A toothed belt that drives a carriage at 1.5 m/s turns back at an idler wheel, 24 mm wide, on a fixed axle; each machine has two, so 400 axles are made a year. Measured outward from the belt's middle, two 15 x 32 x 9 mm ball bearings (inner rings 20.4 mm outside) with a 4 mm spacer between them reach from -11 to 11 mm, a 16 mm thick bracket begins at 20 mm, and a housing wall stands at 78.5 mm. The bracket has a level slot, 15.2 mm high and 31.2 mm long, in which an M6 screw at 28 mm draws the axle along to tension the belt before it is locked, and the belt passes 150 N round the wheel, which loads the axle with 300 N.

Only one side of the wheel has a bracket, so the axle is a cantilever, clamped through the slot. It is turned from C45, 71.5 mm long.

The bearing seat is 15.012 mm, a light press fit. A circlip holds the bearings at the free end and a 19 mm collar at the other. The collar touches only the inner ring and keeps the flange 3 mm off the wheel. Beside it the load bends the seat with 300 x 11 / (π x 15³ / 32) = 10 MPa.

The 25 mm flange bears on the bracket above and below the slot, and an M12 nut pulls it tight. To stop it tipping, the nut must clamp with about 300 x 20 / 9.9 = 600 N, which is little for M12.

The 15 mm shank slides in the slot and has an M6 cross thread for the tension screw. It ends 3 mm inside the bracket's outer face, so that the nut's washer presses on the bracket and not on the shank.

The model, in build123d:

```python
"""Idler axle. The wheel's middle is z = 0. The shank slides in the pedestal's slot, drawn by the tension screw in its cross thread; the M12 nut locks it."""

from build123d import *

LEAD_IN = 0.5  # chamfer at the mouth of a seat
GRID = 40
FRAME_D = 1320
FACE_Y = FRAME_D / 2
INNER_Y = FACE_Y - GRID
BELT_Y = 600
IDLER_WEB = 4
IDLER_BEARING = (15, 20.4, 32, 9)
JOURNAL_PRESS = 0.012
AXLE_COLLAR, AXLE_FLANGE, AXLE_SHANK, AXLE_THREAD, AXLE_OUT = 19, (25, 5), 15, 12, 37
AXLE_RELIEF = (9.4, 3.5)
THREAD_LEAD = 1.2
CIRCLIP = (14.3, 20, 1)
PEDESTAL_T = 16
X, Y, Z = Vector(1, 0, 0), Vector(0, 1, 0), Vector(0, 0, 1)
STANDING = (Align.CENTER, Align.CENTER, Align.MIN)


def facing(point, z_dir=Z, x_dir=None):
    """A place at point, with the piece's z along z_dir and its x along x_dir."""
    z_dir = Vector(z_dir)
    if x_dir is None:
        x_dir = Y if abs(z_dir.X) > 0.9 else X
    return Location(Plane(origin=point, x_dir=x_dir, z_dir=z_dir))


def drill(points, way, d, depth):
    """Holes in the piece being built, from points along way."""
    with Locations(*[facing(p, way) for p in points]):
        Cylinder(d / 2, depth, align=STANDING, mode=Mode.SUBTRACT)


def turned(*outline):
    """A solid of revolution about z, from (diameter, z) corners."""
    with BuildPart() as part:
        with BuildSketch(Plane.XZ):
            with BuildLine():
                Polyline(*[(d / 2, z) for d, z in outline], close=True)
            make_face()
        revolve(axis=Axis.Z)
    return part.part


IDLER_SEAT = IDLER_WEB / 2 + IDLER_BEARING[3]  # from the wheel's middle to a bearing's outer face
AXLE_FACE, CIRCLIP_GROOVE = INNER_Y - BELT_Y, CIRCLIP[2] + 0.1
AXLE_NOSE, AXLE_SHANK_TO = -IDLER_SEAT - CIRCLIP_GROOVE - 2.4, AXLE_FACE + PEDESTAL_T - 3

seat, groove, end = IDLER_BEARING[0] + JOURNAL_PRESS, -IDLER_SEAT - CIRCLIP_GROOVE, AXLE_FACE + AXLE_OUT
flange, flange_from = AXLE_FLANGE[0], AXLE_FACE - AXLE_FLANGE[1]
relief, relief_to = AXLE_RELIEF[0], AXLE_SHANK_TO + AXLE_RELIEF[1]
with BuildPart() as axle:
    add(turned((0, AXLE_NOSE), (seat - 2 * LEAD_IN, AXLE_NOSE), (seat, AXLE_NOSE + 2 * LEAD_IN), (seat, groove), (CIRCLIP[0], groove), (CIRCLIP[0], -IDLER_SEAT),
               (seat, -IDLER_SEAT), (seat, IDLER_SEAT), (AXLE_COLLAR, IDLER_SEAT), (AXLE_COLLAR, flange_from), (flange, flange_from), (flange, AXLE_FACE),
               (AXLE_SHANK, AXLE_FACE), (AXLE_SHANK, AXLE_SHANK_TO), (relief, AXLE_SHANK_TO), (relief, relief_to), (AXLE_THREAD, relief_to),
               (AXLE_THREAD, end - THREAD_LEAD), (AXLE_THREAD - 2 * THREAD_LEAD, end), (0, end)))
    drill([(-AXLE_SHANK, 0, AXLE_FACE + PEDESTAL_T / 2)], X, 6, 2 * AXLE_SHANK)

result = axle.part
```
